Close off a printer's warm chamber (up to 60 °C) from the electronics below. Your part lies on four rails forming a square, 650 mm outside and 590 mm inside, with a 30 mm square post rising at each corner. The rails have 8 mm slots for M6 nuts. Datum: frame centre, x right, y rear.

Passing through:
- 12 mm turning screws at (±273, -278) and (0, 278)
- cables in grommets for 24 mm holes at (±281, 279) and (80, 255), and for a 14 mm hole at (150, -283)

Standing on the rails: rod feet, 58 mm along the rail by 24 mm, at (±310, -240) and (0, 310).

Fixed to it: an M12 switch at (-262, -80); a cable chain on M3 screws at (8, 248.6) and (8, 255.6); an M6 clip at (45, 241.2); a press-in earth stud for a 4 mm hole at (240, 268).

Load 20 N. Outer walls start at ±325. 150 a year.

This is a cover with many holes and little load, so one flat laser-cut sheet does it. I choose 1.9 mm 5052 aluminium, powder coated, with the earth stud's contact masked. With its edges free to tilt, 20 N in the middle sinks it by about 2 mm, so it needs no folds or ribs.

The sheet is 644 mm square and stays 3 mm inside the frame's outer faces, clear of the walls. Its corners are notched round the posts with 0.5 mm of gap.

The rod feet must stand on the rails themselves, not on sheet. Three notches, 60 mm long, therefore leave 1 mm round them. The turning screws get 16 mm holes, which is 2 mm of air all round, so a slightly shifted deck never rubs on them.

Eleven 6.6 mm holes along the edges take M6 screws into the rail slots. All other holes are cut in the same pass, so a fitter has nothing to mark out.

The part in OpenSCAD (millimetres):

```openscad
// Deck.

$fn = 96;

PROFILE = 30;
FRAME = 650;
OUTER = FRAME / 2;
POST_AT = OUTER - PROFILE / 2;
DECK_RAIL = 162;
DECK_Z = DECK_RAIL + PROFILE / 2;
CLEAR_3 = 3.4;
CLEAR_6 = 6.6;
SHEET = 1.9;
TRAY_INSET = 3;
POST_GAP = 0.5;
DECK_SCREW_AT = 272;
DECK_SIDE_SCREW_AT = 281;
CABLE_HOLE = 24;
CABLE_HOLE_AT = [281, 279];
SMALL_HOLE = 14;
SWITCH_HOLE_AT = [150, -283];
BED_HOLE_AT = [80, 255];
HOLDER_FLANGE = [58, 24];
Z_SCREW_X = 273;
Z_SCREW_Y = 278;
Z_SCREW = 12;
Z_SCREWS = [[-Z_SCREW_X, -Z_SCREW_Y], [Z_SCREW_X, -Z_SCREW_Y], [0, Z_SCREW_Y]];
Z_ROD_Y = -240;
Z_RODS = [[-POST_AT, Z_ROD_Y], [POST_AT, Z_ROD_Y], [0, POST_AT]];
CARRIER_TOP = 379;
CARRIER = 4.76;
CARRIER_UNDER = CARRIER_TOP - CARRIER;
Z_SWITCH_AT = [-262, -80];
SMALL_LINK = [20, 14];  // pitch, height
SMALL_ANCHOR_HOLES = [14, 21];
Z_CHAIN_X = 8;
Z_CHAIN_END = 92;
CLIP_AT = 13.8;
BED_CLIP_X = 45;
DECK_STUD = [240, 268];
STUD = 4;
SIDES = [-1, 1];
eps = 0.01;

function sum(v) = v * [for (x = v) 1];

function corners(wide, deep) = [for (i = SIDES, j = SIDES) [i * wide / 2, j * deep / 2]];

// Where a drag chain's first pin lies along its run. Besides the links with the
// given headings, some lie in one straight run, whose slope brings the first pin to start_level.
function chain_start(pitch, headings, straight, end, start_level) =
    let (
        rise = (end[1] - start_level) / pitch - sum([for (h = headings) sin(h)]),
        slope = asin(rise / straight)
    )
    end[0] - pitch * (sum([for (h = headings) cos(h)]) + straight * cos(slope));

Z_CHAIN_START = chain_start(
    SMALL_LINK[0],
    concat([for (i = [1:10]) 178], [160, 138, 116, 96, 78, 60, 20]),
    5,
    [Z_CHAIN_END, CARRIER_UNDER - SMALL_LINK[1] / 2],
    DECK_Z + SHEET + SMALL_LINK[1] / 2
);
Z_ANCHOR_HOLES = [for (u = SMALL_ANCHOR_HOLES) Z_CHAIN_START + u];
DECK_SCREWS = concat(
    [[0, -POST_AT]],
    corners(2 * DECK_SCREW_AT, 2 * POST_AT),
    corners(2 * POST_AT, 2 * DECK_SIDE_SCREW_AT),
    [[-POST_AT, 0], [POST_AT, 0]]
);
DECK_CABLE_HOLES = concat([for (i = SIDES) [i * CABLE_HOLE_AT[0], CABLE_HOLE_AT[1]]], [BED_HOLE_AT]);
BED_CLIP_BOLT = [BED_CLIP_X, BED_HOLE_AT[1] - CLIP_AT];


module rounded_rectangle(size, r) {
    offset(r = r) square([size[0] - 2 * r, size[1] - 2 * r], center = true);
}

// Round holes, to be cut from a sheet.
module punch(d, points) {
    for (p = points) translate(p) circle(d = d);
}

// A sheet that lies on four rails, notched round the posts.
module tray(screws) {
    difference() {
        square(FRAME - 2 * TRAY_INSET, center = true);
        for (p = corners(2 * (OUTER - POST_GAP), 2 * (OUTER - POST_GAP)))
            translate(p) rounded_rectangle([2 * PROFILE, 2 * PROFILE], 1);
        punch(CLEAR_6, screws);
    }
}

module deck() {
    linear_extrude(height = SHEET)
        difference() {
            tray(DECK_SCREWS);
            for (rod = Z_RODS)
                translate(rod[0] != 0 ? [rod[0] * OUTER / POST_AT, rod[1]] : [0, OUTER])
                    rotate(rod[0] != 0 ? 90 : 0)
                        rounded_rectangle([HOLDER_FLANGE[0] + 2, PROFILE + HOLDER_FLANGE[1] + 2], 3);
            punch(Z_SCREW + 4, Z_SCREWS);
            punch(CABLE_HOLE, DECK_CABLE_HOLES);
            punch(SMALL_HOLE, [SWITCH_HOLE_AT]);
            punch(12.5, [Z_SWITCH_AT]);
            punch(STUD, [DECK_STUD]);
            punch(CLEAR_6, [BED_CLIP_BOLT]);
            punch(CLEAR_3, [for (y = Z_ANCHOR_HOLES) [Z_CHAIN_X, y]]);
        }
}

deck();
```
